The lower shell carries a 60 g indoor toy quadcopter that must survive 1 m drops; 200,000 a year. In mm from the floor at its centre, tail toward +y, it holds four upright 7×20 motors at (±29.35, ±29.35), bottoms at z 8.2, leads running inward; a circuit board at z 14.7, screwed at (±15.8, ±7.5), with a switch at (0, 14); a gear case from x -4.4 to 3.9, screwed at (6.2, ±4.7, 18), whose motor ends at (18.9, -13.4, 18.8); and 6 mm bushes at (±19.6, 0, 21) for the shaft that spins a hoop round the craft. An upper shell closes it at z 21, with a latch outside each motor and screws from below at (±20, -19) and (±20, 19.6), while a 25×37 cell, 7.7 thick when swollen, slides in under the board from the tail, behind a snap-on door, and a 5.9 wide plug enters above it at x 8.

Nearly everything stands on this piece, so it is one ABS moulding with 0.9 mm walls, parted at z = 21 where the upper shell meets it.

Each motor cup grips its can only over the lowest 2.4 mm, 6.95 mm in bore above a ledge. Higher up the bore widens, so the motor drops in before it is pressed. A duct beside the can takes the leads up and into the arm. A barb outside each cup holds the upper shell's latch.

The cell's bay can't be drawn downward, so one slide pulls it toward the tail. Its floor falls by 0.53 degrees for draft, which keeps 7.7 mm of height near the closed end. A notch in the bottom lets a thumb push the cell out, and a 0.5 mm rib on each side catches the door.

Drafted bosses carry the board and the gear case. A curb and a web stop the case from sliding along the shaft, a rib backs its motor, and two 0.8 mm ribs cradle the bushes.

The part in CadQuery (millimetres):

```python
"""Lower shell."""

import math
import cadquery as cq

AXIS_Z = 21  # the hoop shaft, and the seam between the shells
ROTOR_DIAGONAL = 83
ARM = ROTOR_DIAGONAL / 2
ROTOR_ANGLES = (225, 315, 45, 135)  # front left, front right, rear right, rear left, seen from the nose
WALL = 0.9
DRAFT = 0.75
SHUT_OFF = 3  # the lean of an opening's edge where one half of the mould shuts on the other
CORNER_R = WALL / 2  # where walls meet inside
WAIST, NOSE, TAIL = (22.1, 0.0138, 3.9), (19.1, 0.019, 3.2), (21.6, 0.0146, 4.5)
ARM_END, CROWN_Z = 44, 32
BELLY_Z, KNEE_Z, KNEE_IN, BELLY_IN = 12.2, 14.2, 0.2, 0.85
FLOOR_Z = BELLY_Z + WALL
POD_TOP = 29.3
POD_R, POD_BLEND = 5.1, 0.8
MOTOR_D = 7
MOTOR_L = 20
MOTOR_PLAY = 0.2  # over the can, so that a long one lets the shells close
MOTOR_TOP = POD_TOP - WALL - MOTOR_PLAY
LEDGE_Z = MOTOR_TOP - MOTOR_L
CUP_SIDE = [(POD_R, AXIS_Z), (5, 17.5), (4.75, BELLY_Z), (4.4, BELLY_Z), (4.3, LEDGE_Z), (3.9, 6.5), (3.6, 4.5)]
FOOT_R, SOLE_R = 2.3, 1.9
WINDOW_W, WINDOW_Z = 2.4, 9
DUCT_AT, DUCT_R = 3.8, 0.9  # the motor leads rise beside the can
LATCH_FOOT = 17.6
LATCH_BAR = 1.3
BARB_ARC = 38
BARB_R = 5.52
EYE_Z = LATCH_FOOT + LATCH_BAR
CATCH_PLAY = 0.2
BAY_W, BAY_FRONT, BAY_REAR, BAY_Z = 29.3, -18.5, 20.5, 3.2
BAY_CORNER, BAY_KNEE = 1.3, 2
BAY_DRAFT = 0.53  # the bottom falls toward the tail with its slide's draft, so that the closed end stays 7.7 high
THUMB_W, THUMB_L = 12, 7  # a notch in the bottom, through which a thumb slides the cell out
CATCH_Y, CATCH_H = 11.5, 0.5  # ribs that the door hooks over
PILOT = 1.1
PILOT_L = 4.8
CLEAR = 1.6
BOSS_D = 3.2
SHELL_SCREWS = [(x, y) for x in (-20, 20) for y in (-19, 19.6)]
WELL_D = 3.3
BOARD_SCREWS = [(x, y) for x in (-15.8, 15.8) for y in (-7.5, 7.5)]
BOARD_Z, BOARD_T = 14.7, 0.8
BOARD_TOP = BOARD_Z + BOARD_T
LUG_SCREWS = [(6.2, -4.7), (6.2, 4.7)]
LUG_Z = 18
CASE_PLAY, RIB_T = 0.1, 0.8
CURB_Y, CURB_L, CURB_H = -4, 7, 1.2
BUSH_X = 19.6
BUSH_D = 6
BUSH_L = 3.8
SADDLE_X, SADDLE_W = 18.45, 9
BUTTON_Y = 14
SOCKET_X = 8
SOCKET_W = 5.9
PIP_D = 1.4
PIP_H = 0.3
PIP_ARM = 32.5
MODULE, PINION_TEETH, WHEEL_TEETH, OUTPUT_TEETH = 0.3, 9, 37, 44
COMPOUND_ANGLE, MOTOR_ANGLE = 167.5, 215
COVER_BACK = -4.4
CASE_BACK = 3.9
DRIVE_L = 15


def polar(r, angle):
    return r * math.cos(math.radians(angle)), r * math.sin(math.radians(angle))


def lean(height, angle=DRAFT):
    return height * math.tan(math.radians(angle))


PODS = [cq.Location((*polar(ARM, a), 0), (0, 0, a)) for a in ROTOR_ANGLES]


def repeated(tool, places):
    """A copy of a solid at each of the places."""
    return cq.Workplane("XY").pushPoints(places).eachpoint(lambda place: tool.val().moved(place))


def turned(points, arc=360):
    """A profile of (radius, z) revolved about z, evenly to both sides of +x."""
    ring = cq.Workplane("XZ").polyline(points).close().revolve(arc, (0, 0, 0), (0, 1, 0))
    return ring.rotate((0, 0, 0), (0, 0, 1), -arc / 2) if arc < 360 else ring


def post(d, z0, z1):
    """A round boss or core pin, d across at its tip z1 and drafted toward its root z0."""
    return turned([(0, z0), (d / 2 + lean(abs(z1 - z0)), z0), (d / 2, z1), (0, z1)])


def drafted(profile, height, taper):
    """The flat outlines of a profile extruded by height with sharp corners. They narrow with a positive taper."""
    solids = []
    for wire in profile.vals():
        end = wire.offset2D(-lean(abs(height), taper), "intersection")[0]
        solids.append(cq.Solid.makeLoft([wire, end.translate(cq.Vector(0, 0, height))], True))
    return cq.Workplane("XY").newObject(solids)


def faceted(*halves):
    """A solid with flat faces through rings of points, of which only the halves at +x are given."""
    rings = [[cq.Vector(*p) for p in half] + [cq.Vector(-x, y, z) for x, y, z in reversed(half)] for half in halves]
    sides = [[a[i - 1], a[i], b[i], b[i - 1]] for a, b in zip(rings, rings[1:]) for i in range(len(a))]
    faces = [cq.Face.makeFromWires(cq.Wire.makePolygon(points, close=True)) for points in (rings[0], *sides, rings[-1])]
    return cq.Workplane(obj=cq.Solid.makeSolid(cq.Shell.makeShell(faces)))


def skin_height(x, y):
    """The top of the body over a point of the plan; it falls away toward each flank and toward the arms' ends."""
    reach = math.hypot(x, y) / ARM_END
    full = 1 - 0.2 * reach**2 - 0.8 * reach**12
    for across, along, (distance, hollow, square) in ((x, y, WAIST), (y, x, NOSE if y < 0 else TAIL)):
        full *= max(1 - (abs(across) / (distance + hollow * along**2)) ** square, 0)
    rise = (full - 0.03) / 0.97
    return AXIS_Z + (CROWN_Z - AXIS_Z) * math.copysign(abs(rise) ** 0.5, rise)


def skin_reach(angle, z):
    """How far the body extends from the middle at height z, to a thousandth."""
    low, high = 0, 1000 * ARM_END
    while low < high:
        n = (low + high) // 2
        if skin_height(*polar(n / 1000, angle)) < z:
            high = n
        else:
            low = n + 1
    return low / 1000


def outline(z, steps=14):
    """Evenly spaced points round the X-shaped body at height z. The ring closes at an arm's end, inside the pod."""
    right = []
    for start in (-90, 0):
        fine = [cq.Vector(*polar(skin_reach(angle, z), angle), z) for angle in (start + k / 8 for k in range(721))]
        run = [0]
        for a, b in zip(fine, fine[1:]):
            run.append(run[-1] + (b - a).Length)
        i = 0
        for s in (run[-1] * k / steps for k in range(steps)):
            while run[i + 1] <= s:
                i += 1
            right.append(fine[i] + (fine[i + 1] - fine[i]) * ((s - run[i]) / (run[i + 1] - run[i])))
    ring = [*right, fine[-1], *(cq.Vector(-p.x, p.y, z) for p in right[:0:-1])]
    return ring[steps // 2:] + ring[:steps // 2]


def loop(points):
    return cq.Wire.assembleEdges([cq.Edge.makeSpline(points, periodic=True, parameters=list(range(len(points) + 1)))])


def inward(ring, below, above, depth):
    """A ring of the skin moved square to the skin, into the body."""
    return [p - (ring[(i + 1) % len(ring)] - ring[i - 1]).cross(above[i] - below[i]).normalized() * depth for i, p in enumerate(ring)]


def upright(ring, depth, z):
    """A ring moved inward in plan and set at height z."""
    return [cq.Vector(p.x, p.y, z) for p in inward(ring, ring, [p + cq.Vector(0, 0, 1) for p in ring], depth)]


def tub(depth=0):
    """The lower body, or the room that lies depth inside it."""
    seam = outline(AXIS_Z)
    rings = [upright(seam, BELLY_IN + 0.7 * depth, BELLY_Z + depth), upright(seam, KNEE_IN + depth, KNEE_Z + 0.1 * depth), upright(seam, depth, AXIS_Z)]
    return cq.Workplane(obj=cq.Solid.makeLoft([loop(ring) for ring in rings], True))


def wedge(arc, z, taper):
    """A slice of a pod's wall, from the seam to height z."""
    corners = [polar(r, side * arc / 2) for r, side in ((3.3, -1), (7, -1), (7, 1), (3.3, 1))]
    return drafted(cq.Workplane("XY", origin=(0, 0, AXIS_Z)).polyline(corners).close(), z - AXIS_Z, taper)


def level(edges, z):
    """Those of the edges that lie flat at height z."""
    return [edge for edge in edges if all(abs(p.z - z) < 0.005 for p in edge.positions([0, 0.5, 1]))]


def rising(edges):
    """Those of the edges that climb."""
    return [edge for edge in edges if edge.BoundingBox().zlen > 0.3]


def beside_pod(edge):
    """Whether an edge lies where an arm's side runs into its pod."""
    middle = edge.Center()
    return middle.z > BELLY_Z and ARM - POD_R < math.hypot(middle.x, middle.y) < ARM


def hollow_body(skin, room, pod, floor):
    """One half of the body, with a solid pod blended into the end of each arm. The room has its corners rounded."""
    pods = repeated(pod, PODS)
    room = room.cut(pods)
    edges = room.edges().vals()
    room = room.newObject(level(edges, floor) + rising(edges)).fillet(CORNER_R)
    half = skin.union(pods)
    half = half.newObject([edge for edge in rising(half.edges().vals()) if beside_pod(edge)]).fillet(POD_BLEND)
    return half.cut(room)


def saddles(z):
    """Two ribs from the seam to height z, which hold the inner ends of the shaft bushes"""
    ribs = cq.Workplane("XY", origin=(0, 0, AXIS_Z)).pushPoints([(-SADDLE_X, 0), (SADDLE_X, 0)]).rect(RIB_T, SADDLE_W)
    return drafted(ribs, z - AXIS_Z, -0.55)


def bush_seats():
    seat = cq.Workplane("YZ", origin=(BUSH_X, 0, AXIS_Z)).circle(BUSH_D / 2 + 0.02).extrude(BUSH_L / 2 + 1, both=True)
    return seat.mirror("YZ", union=True)


def barb():
    z = EYE_Z + CATCH_PLAY
    ring = turned([(4.6, z), (BARB_R, z), (BARB_R, z + 0.5), (5, AXIS_Z), (4.6, AXIS_Z)], 2 * BARB_ARC)
    return ring.intersect(wedge(BARB_ARC, LATCH_FOOT, SHUT_OFF))


def pod_cup():
    """A motor cup with its foot, the duct for the leads and the barb for the upper shell's latch."""
    return (
        turned([(0, AXIS_Z), *CUP_SIDE, (FOOT_R, CUP_SIDE[-1][1]), (SOLE_R, 0), (0, 0)])
        .edges("<Z").fillet(0.8)
        .union(post(2 * (DUCT_R + 0.8), BELLY_Z + 0.4, 5.3).translate((-DUCT_AT, 0, 0)))
        .union(barb())
    )


def cup_bore():
    """Lead-in, press seat and ledge for the 7 mm can, and the room for its leads"""
    r, floor = MOTOR_D / 2, CUP_SIDE[-1][1] + WALL
    bore = turned([(0, AXIS_Z + 1), (r + 0.5, AXIS_Z + 1), (r + 0.5, AXIS_Z), (r + 0.25, AXIS_Z - 0.5), (r + 0.06, LEDGE_Z + 3), (r - 0.025, LEDGE_Z + 2.4), (r - 0.025, LEDGE_Z),
                   (r - 0.35, LEDGE_Z), (2.8, floor), (FOOT_R - WALL, floor), (SOLE_R - WALL + 0.1, WALL), (0, WALL)])
    duct_w = 2 * DUCT_R - 0.1
    duct = cq.Workplane("XY", origin=(-DUCT_AT + 1, 0, 6.2)).slot2D(2 + duct_w, duct_w)
    mouth = cq.Workplane("XY", origin=(-DUCT_AT - 0.5, 0, FLOOR_Z + 0.1)).rect(2.4, 2 * DUCT_R + 0.3)
    return bore.union(drafted(duct, AXIS_Z - 5, -DRAFT)).union(drafted(mouth, AXIS_Z - FLOOR_Z + 1, -DRAFT))


def foot_windows():
    """Two windows in each foot, under the motor."""
    centres = [(x, y + side) for x, y in (polar(ARM, a) for a in ROTOR_ANGLES) for side in (-3.95, 3.95)]
    windows = cq.Workplane("XY", origin=(0, 0, WINDOW_Z)).pushPoints(centres).rect(WINDOW_W, 2.6)
    return drafted(windows, -WINDOW_Z - 1, -1)


def bay():
    """The battery bay's outside, with chamfered corners and a chamfered lower edge."""

    def plan(z, less):
        x, y, c = BAY_W / 2 - less, BAY_FRONT + less, BAY_CORNER
        return [(x, BAY_REAR, z), (x, y + c, z), (x - c, y, z)]

    box = faceted(plan(BAY_Z - 1, 1.4), plan(BAY_Z + BAY_KNEE, 0.05), plan(KNEE_Z, -0.05))
    bottom = cq.Plane(origin=(0, BAY_FRONT + 1, BAY_Z), xDir=(1, 0, 0), normal=(0, lean(1, BAY_DRAFT), 1))
    return box.intersect(cq.Workplane(bottom).box(50, 100, 20, centered=(True, True, False)))


def hull():
    """The lower body with the bay under it, whose side walls are rounded into the belly."""
    body = tub().union(bay())
    return body.newObject(level(body.edges("|Y").vals(), BELLY_Z)).fillet(CORNER_R)


MOUTH_X, MOUTH_Z = BAY_W / 2 - WALL - 0.05, BELLY_Z - 0.05


def bay_tunnel(past=0.5):
    """The room for the 25 x 7 cell, swollen by a tenth, open to the tail"""
    front = BAY_FRONT + 1.05
    draft = lean(BAY_REAR - front - 0.45, BAY_DRAFT)

    def mouth(y, less):
        x, z0, z1 = MOUTH_X - less, BAY_Z + WALL - draft + less, MOUTH_Z - less
        return [(x, y, z1), (x, y, z0 + 1.6), (x - 0.75, y, z0)]

    tunnel = faceted(mouth(front, draft + 0.3), mouth(front + 0.45, draft), mouth(BAY_REAR + past, -lean(past, BAY_DRAFT)))
    return tunnel.edges().filter(lambda edge: edge.Center().y < BAY_REAR).fillet(CORNER_R)


def screw_wells():
    return repeated(post(WELL_D, BELLY_Z - 1, AXIS_Z - WALL), SHELL_SCREWS)


def socket_notch():
    notch = cq.Workplane("XY", origin=(SOCKET_X, TAIL[0] + 0.4, BOARD_TOP - 0.3)).rect(SOCKET_W + 0.5, 4)
    return drafted(notch, AXIS_Z - BOARD_Z, -SHUT_OFF)


OUTPUT_CENTRES = MODULE * (PINION_TEETH + OUTPUT_TEETH) / 2
MOTOR_CENTRES = MODULE * (PINION_TEETH + WHEEL_TEETH) / 2
COMPOUND_AT = cq.Vector(*polar(OUTPUT_CENTRES, COMPOUND_ANGLE))
DRIVE_AT = COMPOUND_AT + cq.Vector(*polar(MOTOR_CENTRES, MOTOR_ANGLE))

shell = hollow_body(hull(), tub(WALL), pod_cup(), FLOOR_Z)
shell = shell.cut(repeated(cup_bore(), PODS)).cut(foot_windows())

# catches for the door
x = BAY_W / 2
catch = (
    cq.Workplane("XY", origin=(0, 0, BAY_Z + BAY_KNEE + 0.5))
    .polyline([(x - 0.4, CATCH_Y), (x + CATCH_H, CATCH_Y), (x + CATCH_H, CATCH_Y + 0.4), (x - 0.4, CATCH_Y + 2)])
    .close()
)
shell = shell.union(drafted(catch, BELLY_Z - BAY_Z - BAY_KNEE, -0.55).mirror("YZ", union=True))

# bosses for the shell screws, the board and the gear case; a post under the switch
root = FLOOR_Z - 0.4
shell = (
    shell.union(repeated(post(WELL_D + 1.6, root, AXIS_Z), SHELL_SCREWS))
    .union(repeated(post(BOSS_D, root, BOARD_Z), BOARD_SCREWS))
    .union(repeated(post(BOSS_D, root, BOARD_Z - PILOT_L - 0.7), BOARD_SCREWS))
    .union(repeated(post(BOSS_D, root, LUG_Z), LUG_SCREWS))
    .union(post(2, root, BOARD_Z).translate((0, BUTTON_Y, 0)))
)

# a rib that keeps the hoop motor in its cradle
rib_z = AXIS_Z + DRIVE_AT.y - 1.4
rib = cq.Workplane("XY", origin=(CASE_BACK + DRIVE_L + 0.25, DRIVE_AT.x, rib_z)).rect(WALL, 3.6, centered=(False, True))
shell = shell.union(drafted(rib, root - rib_z, -0.55))

# a curb on one side of the gear case, and a web between its two bosses on the other
curb = cq.Workplane("XY", origin=(COVER_BACK - CASE_PLAY - WALL / 2, CURB_Y, FLOOR_Z + CURB_H)).rect(WALL, CURB_L)
shell = shell.union(drafted(curb, root - FLOOR_Z - CURB_H, -2))
web = (
    cq.Workplane("XY", origin=(CASE_BACK + CASE_PLAY + 0.05, 0, LUG_Z - 0.2))
    .rect(WALL + 0.2, LUG_SCREWS[1][1] - LUG_SCREWS[0][1], centered=(False, True))
)
shell = shell.union(drafted(web, root - LUG_Z + 0.2, -0.55))

pips = repeated(post(PIP_D, BELLY_Z + 0.2, BELLY_Z - PIP_H), [polar(PIP_ARM, a) for a in ROTOR_ANGLES[1::2]])
shell = shell.union(pips).union(saddles(root)).cut(bush_seats()).cut(bay_tunnel())

thumb = cq.Workplane("XY", origin=(0, BAY_REAR, BAY_Z + WALL + 0.5)).rect(THUMB_W - 2 * 3, 2 * THUMB_L - 2 * 3).offset2D(3)
shell = (
    shell.cut(drafted(thumb, -2 * WALL - 0.5, -3))
    .cut(socket_notch())
    .cut(screw_wells())
    .cut(cq.Workplane("XY").pushPoints(SHELL_SCREWS).circle(CLEAR / 2).extrude(AXIS_Z))
    .cut(repeated(post(PILOT, BOARD_Z, BOARD_Z - PILOT_L), BOARD_SCREWS))
    .cut(repeated(post(PILOT, LUG_Z, LUG_Z - PILOT_L), LUG_SCREWS))
)

result = shell
```
